To remove backlash, a robot's forearm wheel is split, and this is its sprung half. It turns slightly on the other half's 103.96 mm pilot, 8 mm high, and both mesh with a 17-tooth pinion, module 1.5, shift +0.4, at 99.75 mm; the ratio is 116:17. Eight shoulder screws on a 124 mm circle hold it, with shoulders 8 mm thick and 10 mm long and heads 13 × 5.5 mm. Midway between them, on a 140 mm circle, lie eight springs, 12.5 mm thick and 25 mm long when free, half sunk in each part. Winding the halves by one tooth, 3.8 mm at the springs, gives 123 N m. The end of a motor's pinion turns 19 mm from the joint face. It runs in oil; we build 1,000 a year.

The ring is a 116-tooth gear of module 1.5 with a shift of −0.4 to suit the pinion. It is 16 mm wide, which leaves 3 mm to the motor's pinion. Its teeth are always pressed on the pinion with 123/0.087 = 1.4 kN, so I use case-hardened 16MnCr5. The 104 mm bore is ground afterwards, so it slides on the pilot.

The screw holes are 8.5 mm round 8 mm shoulders, which lets the ring shift and follow the teeth. The metal under each head is 9.9 mm against a 10 mm shoulder, so the screws never clamp it. The heads sink into 14 mm counterbores, 6.1 mm deep.

The spring pockets are 25 mm long, 6.4 mm deep and 17.5 mm wide. That width keeps the spring's flat end clear of the 2.3 mm corners left by the cutter. Each pocket is offset 1.9 mm, half the winding.

The model, in build123d:

```python
"""Axis 4 ring, about z. The joint face, with the spring pockets, is at z = 16; the screw heads sink in from z = 0."""

import math
from typing import NamedTuple
from build123d import *

UP = (0, 0, 1)
DOWN = (0, 0, -1)
PITCH = {3: 0.5, 4: 0.7, 5: 0.8, 6: 1, 8: 1.25, 10: 1.5, 12: 1.75, 14: 1.5, 16: 2}  # M14 is a fine thread
DRILL_POINT = 140
LEAD = 0.5  # lead-in chamfers
SEAL_RAMP = (2.25, 5)  # ISO 6194: where a shaft enters a lip seal, depth and length of its lead-in
FACE_GROOVES = {1.5: (2, 1.1), 2: (3, 1.5)}  # O-rings in faces, by cord: the groove's width and depth


class Holes(NamedTuple):
    """Like holes: their mouths, the way out of the metal, and a spot face or counterbore (diameter, height) above each."""
    at: list
    out: tuple
    d: float
    depth: float
    kind: str = "drill"
    seat: tuple = None
    point: float = DRILL_POINT
    fine: float = None

    @property
    def pitch(self):
        return self.fine or PITCH.get(self.d)


class Bore(NamedTuple):
    """A round seat or face: the middle of its floor, and its height from there. cored: the opening that is there before. island: what stays standing in it."""
    at: tuple
    out: tuple
    d: float
    height: float
    cored: float = 0
    fit: bool = False
    island: float = 0


class Pocket(NamedTuple):
    """A milled pocket or face: a point of its floor, and its corners (u, v, radius) about that point."""
    at: tuple
    out: tuple
    corners: list
    height: float
    open: bool = False


class Groove(NamedTuple):
    """An O-ring's groove in a face: a point of that face, and corners (u, v, radius) that its middle line passes spread outside."""
    at: tuple
    out: tuple
    corners: list
    spread: float = 0
    cord: float = 2


class Round(NamedTuple):
    """A turned piece from z = start: its steps as (diameter, up to z), grooves as (root diameter, from z, to z), and the z of each shoulder that enters a lip seal."""
    outside: list
    inside: list = ()
    start: float = 0
    grooves: list = ()
    ramps: list = ()


class Gear(NamedTuple):
    module: float
    teeth: int
    width: float
    shift: float = 0

    @property
    def tip(self):
        return self.module * (self.teeth + 2 + 2 * self.shift)


def plane(at=(0, 0, 0), out=UP, turn=0):
    """The plane through at that looks along out. Its u runs along y on planes that look along x, else along x."""
    c, s = math.cos(math.radians(turn)), math.sin(math.radians(turn))
    return Plane(at, x_dir=(0, c, s) if out[0] else (c, 0, s) if out[1] else (c, s, 0), z_dir=out)


def polar(radius, angle):
    return radius * math.cos(math.radians(angle)), radius * math.sin(math.radians(angle))


def ring(at, out, circle, angles, first=0):
    """Points on a bolt circle, at these angles or so many evenly spaced."""
    angles = [first + 360 * k / angles for k in range(angles)] if isinstance(angles, int) else angles
    return [tuple(Vector(at) + plane(at, out, a).x_dir * circle / 2) for a in angles]


def oblong(u0, u1, v0, v1, radius=0):
    return [(u0, v0, radius), (u1, v0, radius), (u1, v1, radius), (u0, v1, radius)]


def centred(size, radius=0):
    return oblong(-size[0] / 2, size[0] / 2, -size[1] / 2, size[1] / 2, radius)


GEAR_4 = Gear(1.5, 116, 16, -0.4)
BACKLASH = 0.06  # of the module
KEYS = {15: (5, 5, 3, 14), 20: (6, 6, 3.5, 14)}  # DIN 6885 by shaft: width, height, depth in the shaft, length
WHEEL_4_PILOT = (104, 8)
RING_4_GRIP = 9.9
RING_4 = Round([(GEAR_4.tip, GEAR_4.width)], [(WHEEL_4_PILOT[0], GEAR_4.width)])
RING_4_TAPS = Holes(ring((0, 0, WHEEL_4_PILOT[1]), UP, 124, 8), DOWN, 6, GEAR_4.width + 2, "tap")
SHOULDER_SCREW, SHOULDER_HEAD, RING_4_FLOAT = (8, 10, 11), (13, 5.5), 0.5  # ISO 7379: shoulder, its length, length of the thread
DIE_SPRING, SPRING_CIRCLE, SPRING_SEAT, SPRING_ANGLES = (6.3, 12.5, 25), 140, (17.5, 6.4, 2.3), [22.5 + 45 * k for k in range(8)]  # bore, outside, free length; seat: width, depth, corner
SPRING_WIND = math.pi * SPRING_CIRCLE / GEAR_4.teeth


def outline(corners, on=Plane.XY, inset=0):
    """A face through corners (u, v) or (u, v, radius)."""
    points = [Vector(c[0], c[1]) for c in corners]
    edges, ends = [], []
    for before, here, after, corner in zip(points[-1:] + points, points, points[1:] + points[:1], corners):
        radius = corner[2] if len(corner) > 2 else 0
        a, b = (before - here).normalized(), (after - here).normalized()
        half = math.radians(a.get_angle(b)) / 2
        ends.append((here + a * radius / math.tan(half), here + (a + b).normalized() * radius * (1 / math.sin(half) - 1), here + b * radius / math.tan(half)) if radius else (here,))
    for this, following in zip(ends, ends[1:] + ends[:1]):
        if len(this) > 1:
            edges.append(Edge.make_three_point_arc(*this))
        if (following[0] - this[-1]).length > 1e-6:
            edges.append(Edge.make_line(this[-1], following[0]))
    face = Face(Wire(edges).offset_2d(-inset) if inset else Wire(edges))
    return on * (face if face.normal_at().Z > 0 else -face)


def spin(profile, on=Plane.XY, mode=Mode.ADD):
    """Revolves corners (radius, height) about the plane's normal."""
    revolve(outline(profile, Plane(on.origin, x_dir=on.x_dir, z_dir=-on.y_dir)), Axis(on.origin, on.z_dir), mode=mode)


def contour(shape):
    """The half section of a Round, with a lead-in on each outer corner and a ramp up each slight step."""
    def stairs(steps):
        return [p for (d, z), low in zip(steps, [shape.start] + [z for _, z in steps]) for p in ((d / 2, low), (d / 2, z))]
    top = shape.outside[-1][1]
    inside = list(shape.inside) + ([] if shape.inside and shape.inside[-1][1] == top else [(0, top)])
    points, out = [Vector(p) for p in stairs(shape.outside) + stairs(inside)[::-1]], []
    for before, here, after in zip(points[-1:] + points, points, points[1:] + points[:1]):
        a, b = before - here, after - here
        short, long = sorted((a, b), key=lambda side: side.length)
        if not here.X or b.cross(a).Z <= 0 or LEAD / 2 < short.length <= 2.4 * LEAD:
            out.append(here)
        elif here.Y in shape.ramps and (here.X, here.Y) in stairs(shape.outside):
            out += [here + side.normalized() * SEAL_RAMP[bool(side.Y)] for side in (a, b)]
        elif short.length > LEAD:
            out += [here + a.normalized() * LEAD, here + b.normalized() * LEAD]
        else:
            out.append(here + long.normalized() * 2 * LEAD)
    return [(p.X, p.Y) for p in out]


def turn(shape):
    spin(contour(shape))
    for root, low, high in shape.grooves:
        spin(oblong(root / 2, root / 2 + 3, low, high), mode=Mode.SUBTRACT)


def drilled(holes):
    """Diameter and full depth of the drill that goes first."""
    if holes.kind == "tap":
        return round(holes.d - holes.pitch + 0.01, 1), holes.depth + 2 * holes.pitch
    return (round(holes.d - 0.2, 1), holes.depth + 0.5) if holes.kind == "ream" else (holes.d, holes.depth)


def machine(cuts):
    """Takes holes, bores, pockets and grooves out of the part that is being built."""
    for cut in cuts:
        if isinstance(cut, Pocket):
            extrude(outline(cut.corners, plane(cut.at, cut.out)), cut.height, mode=Mode.SUBTRACT)
        elif isinstance(cut, Groove):
            width, depth = FACE_GROOVES[cut.cord]
            outside, inside = (outline(cut.corners, plane(cut.at, cut.out), side * width / 2 - cut.spread) for side in (-1, 1))
            extrude(outside - inside, -depth, dir=cut.out, mode=Mode.SUBTRACT)
        elif isinstance(cut, Bore):
            r = cut.d / 2
            mouth = [(r, cut.height - LEAD), (r + LEAD, cut.height)] if cut.fit else [(r, cut.height)]
            spin([(cut.island / 2, 0), (r, 0), *mouth, (cut.island / 2, cut.height)], plane(cut.at, cut.out), Mode.SUBTRACT)
        else:
            (core, deep), r = drilled(cut), cut.d / 2
            profile = [(0, -deep - core / 2 / math.tan(math.radians(cut.point / 2))), (core / 2, -deep)]
            profile += [(core / 2, -cut.depth), (r, -cut.depth), (r, 0)] if cut.kind != "drill" else [(r, 0)]
            profile += [(cut.seat[0] / 2, 0), (cut.seat[0] / 2, cut.seat[1]), (0, cut.seat[1])] if cut.seat else [(0, 0)]
            with Locations(*[plane(p, cut.out) for p in cut.at]):
                add(Solid.revolve(outline(profile, Plane.XZ), 360, Axis.Z), mode=Mode.SUBTRACT)


def flank(gear):
    """Points (radius, half angle of the tooth) of a 20 degree involute: root, top of its bevel, foot of the flank, its middle, tip."""
    module, pitch, pressure = gear.module, gear.module * gear.teeth / 2, math.radians(20)
    base, middle = pitch * math.cos(pressure), pitch + gear.shift * module
    involute = lambda r: math.tan(a := math.acos(min(base / r, 1))) - a
    half = lambda r: (math.pi / 2 + 2 * gear.shift * math.tan(pressure) - BACKLASH) / gear.teeth + involute(pitch) - involute(r)
    root, foot = middle - 1.25 * module, max(base, middle - module)
    return [(root, half(foot) + 0.22 * module / root), (root + 0.22 * module, half(root + 0.22 * module)), (foot, half(foot)), (middle, half(middle)), (middle + module, half(middle + module))]


def toothed(gear, low):
    """The outline of spur teeth at z = low; one tooth is centred on +x."""
    points, edges = flank(gear), []
    for k in range(gear.teeth):
        rise, fall, following = ([Vector(*polar(r, 360 * n / gear.teeth + side * math.degrees(a)), low) for r, a in points] for n, side in ((k, -1), (k, 1), (k + 1, -1)))
        for p in (rise, fall):
            undercut = (p[2] - p[1]).length > 0.1 * gear.module
            edges += [Edge.make_line(p[0], p[1]), Edge.make_line(p[1], p[2])] if undercut else [Edge.make_line(p[0], p[2])]
            edges.append(Edge.make_three_point_arc(*p[2:]))
        edges += [Edge.make_line(rise[-1], fall[-1]), Edge.make_line(fall[0], following[0])]
    return Wire(edges)


def tooth_gaps(gear, low=0):
    """Cuts spur teeth or a spline into the blank."""
    extrude(Face(Wire.make_circle(gear.tip / 2 + 2, Plane.XY.offset(low)), [toothed(gear, low)]), gear.width, dir=UP, mode=Mode.SUBTRACT)


def keyway(d, low, high, side=1):
    """DIN 6885 keyway in a hub, toward +x or -x."""
    width, height, sunk, _ = KEYS[d]
    extrude(outline(oblong(0, side * (d / 2 + height - sunk + 0.3), -width / 2, width / 2), Plane.XY.offset(low)), high - low, mode=Mode.SUBTRACT)


def spring_seats(z, out):
    """The half seats of the die springs in the wheel's face (down) or the ring's (up), wound against each other."""
    width, depth, corner = SPRING_SEAT
    seat = [Vector(SPRING_CIRCLE / 2 + u, SPRING_WIND / 2 + v) for u, v, _ in centred((width, DIE_SPRING[2]))]
    return [Pocket((0, 0, z - depth * out[2]), out, [(*tuple(p.rotate(Axis.Z, angle))[:2], corner) for p in seat], depth) for angle in SPRING_ANGLES]


RING_4_CUTS = [Holes([(x, y, GEAR_4.width - RING_4_GRIP) for x, y, _ in RING_4_TAPS.at], DOWN, SHOULDER_SCREW[0] + RING_4_FLOAT, RING_4_GRIP + 1, seat=(SHOULDER_HEAD[0] + 1, GEAR_4.width - RING_4_GRIP))]
RING_4_SEATS = spring_seats(GEAR_4.width, UP)
shape = RING_4
gear = GEAR_4
keyed = 0
cuts = RING_4_CUTS + RING_4_SEATS
low = 0

with BuildPart() as wheel:
    turn(shape)
    tooth_gaps(gear, low)
    if keyed:
        keyway(keyed, shape.start, shape.outside[-1][1])
    machine(cuts)

result = wheel.part
```
